Shape a life-size right hand, palm up and rigid, about 90 mm across the knuckles. Datum: middle of the wrist at the stand's face, fingers toward -y, thumb toward -x, z up.

- Stand: a socket for a 40 x 20 mm plug, 25 mm deep; corner radii 6, upper +x corner cut by 2.5. Two M4 screws come from behind at x ±13, z 4 and pull 500 N each.
- Working sensor, as index fingertip: 19.4 mm wide. Its 10 mm metal shank, with a flat 2.8 below its axis, reaches 12 mm back from (-47.3, -154.8, 14.4), the first 0.3 mm proud. The axis splays 13° toward the thumb and rises 18° toward the tip.
- Cable: 1.8 mm, hidden from shank to wrist; its small plug, 4.6 x 1.4 mm, must pass. A connector of 8 x 4.4 mm and coiled wires lie in the wrist.

Pressing gives up to 2.1 N m at the index finger's root. Used indoors; 20 a year.

A sculpted skin with a curved cable way inside suits filament printing, and 20 a year would not repay a mould. I use PETG and print the hand fingers up, standing on the plug. The index finger is about 19 mm thick at its root. Even with only a 3.4 mm wall counted, 2.1 N m gives about 4 MPa across the layers.

The skin is one smooth surface from wrist to fingers, with nails and fine creases cut or added afterwards.

The index finger ends square. Its seat is 0.2 mm larger in radius than the shank, for adhesive, and has the same flat, so the sensor can't be set in turned. A slot under the flat leads the cable into a 6 mm channel, which the small plug passes.

In the wrist the channel opens through a funnel into a room 12 mm across and 41.5 mm deep for connector and coils. Two insert holes flank it. The palm stays 0.4 mm off the stand, so the plug's end seats first.

The model, in build123d:

```python
"""Hand."""

import functools
import math
from collections import Counter, defaultdict
from build123d import *

BLOCK_D = 35  # depth of the stand at the wrist, from its face to its back
EDGE = 0.4  # broken edges of the prints
INSERT_HOLE = 5.6
INSERT_L = 8
PLUG_W = 40
PLUG_H = 20
PLUG_R = 6
PLUG_L = 25
PLUG_KEY, SHOULDER_GAP, LEAD_IN = 2.5, 0.4, 1  # one cut corner keys it
WRIST_SCREWS = [(-13, 4), (13, 4)]  # above the plug's middle, where a press on the pad pulls
CHANNEL_D, SLACK_D = 6, 12  # cable channel, which the sensor's plug passes, and the room in the wrist for the connector and its slack
FRONT_COIL = (17.5, 3)
REAR_COIL = (12.5, 2)
CONNECTOR_SOCKET = (8, 4.4, 9)
CONNECTOR_PLUG = (6.8, 3.2, 1.5)
SOCKET_FLANGE = 2
SOCKET_BODY = 3
SOCKET_CUP = 3
SOCKET_WALL = 3
CUPS_Y = BLOCK_D - SOCKET_WALL - SOCKET_FLANGE - SOCKET_BODY - SOCKET_CUP
CONNECTOR_L = CONNECTOR_SOCKET[2] + CONNECTOR_PLUG[2]
CONNECTOR_Y = CUPS_Y - REAR_COIL[0]
SLACK_L = PLUG_L - CONNECTOR_Y + CONNECTOR_L + FRONT_COIL[0]
PALM = [
    ((-30, 12, 0), (0, 12, -14), (30, 12, 0)),
    ((-30, 1, 0), (0, 1, -14), (30, 1, 0)),
    ((-30, -8, 0), (4, -10, -12), (31, -7, -1)),
    ((-33, -14, 3), (4, -18, -14), (33, -15, -2)),
    ((-45, -21, 12), (3, -22, -15), (37, -21, 1)),
    ((-59, -32, 13), (2, -29, -15), (40, -32, 2)),
    ((-67, -44, 14), (0, -38, -14), (42, -44, 2)),
    ((-67, -56, 16), (-1, -50, -13), (43, -56, 3)),
    ((-60, -66, 17), (-3, -63, -13), (43, -67, 2)),
    ((-53, -73, 17), (-5, -78, -12), (43, -76, 3)),
    ((-50, -83, 10), (-6, -91, -11), (42, -85, 3)),
    ((-49, -95, 3), (-5, -104, -9), (42, -94, 6)),
    ((-51, -110, 6), (-4, -115, -6), (42, -103, 11)),
]
PALM_TOP = [
    (6.5, 12, 13, 13, 13, 13, 13, 13, 13, 13, 12, 6.5),
    (6.5, 12, 13, 13, 13, 13, 13, 13, 13, 13, 12, 6.5),
    (7, 12, 13, 13, 13, 13, 13.5, 13.5, 14, 14, 12.5, 8.5),
    (12.5, 11, 13, 14, 14.5, 16.5, 15.5, 16.5, 17, 17, 15.5, 12),
    (23, 29.5, 30.5, 28, 19, 16.5, 20, 19, 19.5, 19.5, 17.5, 14),
    (27.5, 35.5, 33, 33.5, 27.5, 17.5, 20.5, 21.5, 22.5, 22, 18.5, 12.5),
    (25.5, 34, 35, 36, 34, 23.5, 20, 22, 22.5, 22.5, 19.5, 13),
    (29.5, 34.5, 34, 35, 30.5, 18.5, 18, 21, 22.5, 22, 20, 12.5),
    (33, 32, 30.5, 31.5, 24.5, 13.5, 14.5, 18.5, 20.5, 22, 20.5, 13.5),
    (25.5, 22, 16, 13, 10, 10.5, 12, 14.5, 18, 21.5, 21.5, 15),
    (14, 16, 16.5, 15, 13, 13, 13, 13.5, 16, 20, 22, 16),
    (11, 15.5, 15.5, 15, 14, 14, 14.5, 14.5, 15.5, 18.5, 20, 16),
    (13.5, 16, 12, 11.5, 12.5, 12, 14, 15.5, 14, 15.5, 18.5, 17),
]
DIGITS = {
    "thumb": [(-65, -77, 21, 24, 24.5), (-70, -87, 24, 22.5, 21), (-75.5, -94.5, 28.5, 20, 19), (-80, -101, 31.5, 15, 14)],
    "index": [(-41, -121.5, 6, 19, 19.5), (-42.5, -129, 7, 18, 19), (-44.5, -137, 9, 20, 20), (-45.5, -145, 11.5, 17.5, 18.5), (-47, -153.5, 15, 15.5, 17), (-49.5, -165, 19, 15, 16)],
    "middle": [(-15, -125, 2.5, 17.5, 18), (-15.5, -137, 3, 17, 17.5), (-17, -149.5, 4.5, 20, 19.5), (-18, -161, 6.5, 16.5, 16.5), (-19.5, -172.5, 9, 14.5, 14.5), (-20, -179, 10.5, 11, 11)],
    "ring": [(8, -124, 7, 18, 18), (7.5, -133, 9.5, 16.5, 16.5), (7.5, -141.5, 13.5, 17.5, 17), (7.5, -150.5, 17.5, 16.5, 15.5), (7.5, -159, 22.5, 15.5, 14.5), (7, -165, 27.5, 10, 10)],
    "little": [(33.5, -116.5, 14, 14, 15), (33, -123.5, 20.5, 15, 16.5), (31.5, -129, 26.5, 17, 16), (30, -133, 33, 15.5, 15), (27.5, -137, 40, 13, 12.5), (27, -139, 44.5, 8, 8)],
}
WEBS = (3, 4, 1)  # how far the webs between the fingers reach past the last row
THUMB_ROW, PALM_MARGIN = 7, 0.04  # the row where the thumb's root begins; share of a row that its round edge takes
BACK_FULLNESS = (3, 2.2)  # across and down
TIPS = [
    ((-82.5, -104, 32.5), -29, 18, 70, 40, 21.5, False),
    ((-20.5, -183.5, 14.5), -6, 18, 0, 36, 18.5, True),
    ((6, -169, 32.5), -9, 39, 0, 35, 16.5, True),
    ((27.5, -140.5, 47.5), -19, 57, 20, 26, 14.5, False),
]
SEAM_R, SEAM_SHARE = 0.25, (0.1, 0.65)  # from and to, as shares of the way from the tip's root to its end
TIP_FULLNESS = (2.1, 2.5)  # toward the root and toward the end
NAIL_SHARE, NAIL_PROUD = (0.62, 0.4, 0.06), 0.4  # nails on the backs of the tips, as shares of the tip: width, length, way from its end
CREASES = [
    [(-40, -32, 33), (-32, -26.5, 31.5), (-21.5, -25, 30), (-16, -24, 27.5), (-6, -18, 16), (6, -18, 16.5), (18, -17, 17)],
    [(-1, -2, 13), (-4.5, -7.5, 13), (-3, -12, 14), (-2, -16, 15)],
    [(11.5, -2, 13.5), (13.5, -5, 13.5), (15, -9, 14.5)],
    [(-33.5, -107.5, 14.5), (-30, -111.5, 12.5), (-27.5, -115.5, 8.5)],
    [(-49, -128.5, 14.5), (-45.5, -126.5, 15.5), (-40, -128, 16.5), (-36, -129.5, 14)],
    [(1, -136.5, 17), (7, -137, 20.5), (13, -138, 18.5)],
    [(27, -117, 20.5), (30.5, -118, 26), (37, -120, 27)],
]
CREASE_R = 0.4
CHANNEL = [(-41, -126, 6), (-36, -108, 3), (-24, -82, 0), (-7, -48, 0)]  # way of the cable through the palm
SENSOR_AT, SENSOR_SPLAY, SENSOR_RISE = (-47, -153.5, 18.5), -13, 18
PAD_W = 18
PAD_L = 26
PEG_Z = -4.3
WIRE_WAY, WIRE_WAY_R, CHANNEL_Z = (5.6, 2.2), 1, -6.6  # the lead's way under the adapter, and the mouth of the channel behind it
ADAPTER_D, ADAPTER_L, ADAPTER_FLAT = 10, 12, 2.2  # the sensor's metal shank: diameter, length, depth of its flat
ADAPTER_PLAY = 0.2
ADAPTER_PROUD = 0.3  # the sensor stops on the adapter's shoulder, this far from the printed finger
SENSOR_IN_HAND = Location(SENSOR_AT) * Rot(0, 0, SENSOR_SPLAY) * Rot(-SENSOR_RISE, 0, 0)
ON_FLOOR = (Align.CENTER, Align.CENTER, Align.MIN)
HANGING = (Align.CENTER, Align.CENTER, Align.MAX)


def facing_front(y, z=0):
    """A plane across the y axis that looks toward -y; its own y is up."""
    return Plane((0, y, z), x_dir=(1, 0, 0), z_dir=(0, -1, 0))


def palm_ring(row, heights):
    """One row of the net: the points of the palm, of the back, and the two edges."""
    first, middle, last = map(Vector, row)
    top, back = [], []
    for i, height in enumerate(heights):
        u = PALM_MARGIN + (1 - 2 * PALM_MARGIN) * i / (len(heights) - 1)
        p = first * (1 - u) * (1 - 2 * u) + middle * 4 * u * (1 - u) + last * u * (2 * u - 1)
        level = first.Z + (last.Z - first.Z) * u
        full = (1 - abs(2 * u - 1) ** BACK_FULLNESS[0]) ** (1 / BACK_FULLNESS[1])
        top.append(Vector(p.X, p.Y, height))
        back.append(Vector(p.X, p.Y, level + (middle.Z - level) * full))
    return top, back, first, last


def hand_net():
    """The net of the hand: its points by name, and its four-sided meshes. Each digit grows from an opening of four meshes."""
    at, meshes, rings = {}, [], []
    columns, end = range(len(PALM_TOP[0])), len(PALM) - 1
    band = lambda a, b: [(a[k - 1], a[k], b[k], b[k - 1]) for k in range(len(a))]
    for j, (row, heights) in enumerate(zip(PALM, PALM_TOP)):
        top, back, at["edge", j, 0], at["edge", j, columns[-1]] = palm_ring(row, heights)
        for i in columns:
            at["top", j, i], at["back", j, i] = top[i], back[i]
        rings.append([*(("top", j, i) for i in columns), ("edge", j, columns[-1]), *(("back", j, i) for i in columns[::-1]), ("edge", j, 0)])
        if j in (0, end):
            for i in columns[1:-1]:
                at["edge", j, i] = (top[i] + back[i]) / 2 - Vector(0, WEBS[min((i - 1) // 3, 2)] if j else 0, 0)
            meshes += [((side, j, i), (side, j, i + 1), ("edge", j, i + 1), ("edge", j, i)) for i in columns[:-1] for side in ("top", "back")]
    for a, b in zip(rings, rings[1:]):
        meshes += band(a, b)
    roots = [[(THUMB_ROW + k, 0) for k in range(3)], *([(end, 3 * finger + k) for k in range(3)] for finger in range(4))]
    swell = 6 / (4 + math.sqrt(2))  # the skin lies this much inside a ring of eight points
    for (name, rows), (a, middle, b) in zip(DIGITS.items(), roots):
        meshes = [mesh for mesh in meshes if ("edge", *middle) not in mesh]
        ring = [("top", *a), ("top", *middle), ("top", *b), ("edge", *b), ("back", *b), ("back", *middle), ("back", *a), ("edge", *a)]
        across = at["edge", *b] - at["edge", *a]
        path = [at["edge", *a] + across / 2, *(Vector(row[:3]) for row in rows)]
        for k, (*_, width, thickness) in enumerate(rows):
            along = (path[min(k + 2, len(rows))] - path[k]).normalized()
            up = along.cross(across).normalized()
            across = up.cross(along)
            for i in range(8):
                turn = math.radians(135 - 45 * i)
                at[name, k, i] = path[k + 1] + (across * width * math.cos(turn) + up * thickness * math.sin(turn)) * swell / 2
            meshes += band(ring, ring := [(name, k, i) for i in range(8)])
        at[name] = path[-1] + along * width / 4
        meshes += [(ring[i - 1], ring[i], ring[i + 1], name) for i in (0, 2, 4, 6)]
    return at, meshes


@functools.cache
def hand_skin():
    """The smooth solid that the net gives: one bicubic patch a mesh (a Catmull-Clark surface)."""
    at, meshes = hand_net()
    valence, near = Counter(v for mesh in meshes for v in mesh), defaultdict(list)
    for mesh in meshes:
        for k in range(4):
            v, a, far, b = mesh[k:] + mesh[:k]
            point = (at[v] * valence[v] + (at[a] + at[b]) * 2 + at[far]) / (valence[v] + 5)
            for key in ((v, v), (v, a), (v, b), (v, far)):
                near[key].append(point)
    pole = lambda v, toward: sum(near[v, toward], Vector()) / len(near[v, toward])
    patches = [
        Face.make_bezier_surface([
            [pole(a, a), pole(a, b), pole(b, a), pole(b, b)],
            [pole(a, d), pole(a, c), pole(b, d), pole(b, c)],
            [pole(d, a), pole(d, b), pole(c, a), pole(c, b)],
            [pole(d, d), pole(d, c), pole(c, d), pole(c, c)],
        ])
        for a, b, c, d in meshes
    ]
    return Solid(Shell(patches))


def dummy_tip(length, diameter, seamed):
    """An oval fingertip along -y, with its nail on the underside and its seam on top."""
    points = []
    for turn in (k * math.pi / 8 for k in range(16)):
        power = 2 / TIP_FULLNESS[math.cos(turn) < 0]
        across, along = (math.copysign(abs(round(v, 9)) ** power, v) / 2 for v in (math.sin(turn), math.cos(turn)))
        points.append((across * diameter, along * length))
    with BuildPart() as oval:
        with BuildSketch():
            with BuildLine():
                Spline(*points, periodic=True)
            make_face()
            split(bisect_by=Plane.YZ)
        revolve(axis=Axis.Y)
    width, reach = diameter * NAIL_SHARE[0], length * NAIL_SHARE[1]
    with BuildPart() as nail:
        with BuildSketch(Plane.XY.offset(-diameter / 6)):
            with Locations((0, (reach - length) / 2 + length * NAIL_SHARE[2])):
                RectangleRounded(width, reach, width / 2.5)
        extrude(amount=-diameter)
        with Locations((0, -NAIL_PROUD, -NAIL_PROUD)):
            add(oval.part, mode=Mode.INTERSECT)
    with BuildPart() as tip:
        add(oval.part)
        add(nail.part)
        if seamed:
            seam = Edge.make_spline([Vector(0, y, x) for x, y in points], periodic=True).trim(*(share / 2 for share in SEAM_SHARE))
            with BuildSketch(Plane(seam @ 0, z_dir=seam % 0)):
                Circle(SEAM_R)
            sweep(path=seam, mode=Mode.SUBTRACT)
    return tip.part


def crease_line(points):
    """A line through these points, laid on the skin."""
    rough, skin, steps = Edge.make_spline([*map(Vector, points)]), hand_skin().shell(), 3 * len(points)
    return Edge.make_spline([skin.closest_points(rough @ (k / steps))[0] for k in range(steps + 1)])


def plug_outline(play=0):
    with BuildSketch() as outline:
        Rectangle(PLUG_W + 2 * play, PLUG_H + 2 * play)
        key = outline.vertices().group_by(Axis.Y)[-1].sort_by(Axis.X)[-1]
        fillet([v for v in outline.vertices() if v != key], PLUG_R + play)
        chamfer(outline.vertices().group_by(Axis.Y)[-1].sort_by(Axis.X)[-1], PLUG_KEY)
    return outline.sketch


def channel_line():
    """The cable's way in the hand, from behind the adapter to the wrist plug."""
    mouth = Plane(SENSOR_IN_HAND * Location((0, ADAPTER_L, CHANNEL_Z)))
    return Edge.make_spline([mouth.origin, *map(Vector, CHANNEL), Vector(0, PLUG_L - SLACK_L, 0)], [mouth.y_dir, Vector(0, 1, 0)])


root = Plane(SENSOR_IN_HAND * Location((0, ADAPTER_PROUD, PEG_Z), (-90, 0, 0)))  # looks into the index finger; its own y is down
seat_flat = ADAPTER_D / 2 - ADAPTER_FLAT + ADAPTER_PLAY
with BuildPart() as hand:
    add(hand_skin())
    split(bisect_by=facing_front(-SHOULDER_GAP))
    for middle, splay, rise, roll, *form in TIPS:
        tip = dummy_tip(*form)
        with Locations(Location(middle) * Rot(0, 0, splay) * Rot(-rise, 0, 0) * Rot(0, roll, 0)):
            add(tip)
    for line in map(crease_line, CREASES):
        with BuildSketch(Plane(line @ 0, z_dir=line % 0)):
            Circle(CREASE_R)
        sweep(path=line, mode=Mode.SUBTRACT)
    # The index finger ends square at the sensor, with a flatted seat for the adapter and the lead's way under it
    with Locations(root):
        Cylinder(PAD_W * 0.8, PAD_L, align=HANGING, mode=Mode.SUBTRACT)
    with BuildSketch(root):
        Circle(ADAPTER_D / 2 + ADAPTER_PLAY)
        split(bisect_by=Plane.XZ.offset(-seat_flat))
        with Locations((0, seat_flat)):
            RectangleRounded(WIRE_WAY[0], 2 * WIRE_WAY[1], WIRE_WAY_R)
    extrude(amount=ADAPTER_L - ADAPTER_PROUD + ADAPTER_PLAY, mode=Mode.SUBTRACT)
    with Locations(root):
        Cone(ADAPTER_D / 2 + ADAPTER_PLAY + EDGE, ADAPTER_D / 2, ADAPTER_PLAY + EDGE, align=ON_FLOOR, mode=Mode.SUBTRACT)
    # Wrist plug with two inserts
    outline = plug_outline()
    with BuildSketch(facing_front(PLUG_L)):
        add(outline)
    extrude(amount=PLUG_L + SHOULDER_GAP)
    chamfer(hand.faces().sort_by(Axis.Y)[-1].edges(), LEAD_IN / 2)
    with Locations(facing_front(PLUG_L)):
        with Locations(*WRIST_SCREWS):
            Cylinder(INSERT_HOLE / 2, INSERT_L + 1, align=ON_FLOOR, mode=Mode.SUBTRACT)
        Cylinder(SLACK_D / 2, SLACK_L, align=ON_FLOOR, mode=Mode.SUBTRACT)
    # Cable channel, with a funnel into the connector's room
    way = channel_line()
    with BuildSketch(Plane(way @ 0, z_dir=way % 0)):
        Circle(CHANNEL_D / 2)
    sweep(path=way, mode=Mode.SUBTRACT)
    with Locations(facing_front(PLUG_L - SLACK_L)):
        Cone(SLACK_D / 2, 0, SLACK_D * 0.6, align=ON_FLOOR, mode=Mode.SUBTRACT)

result = hand.part
```
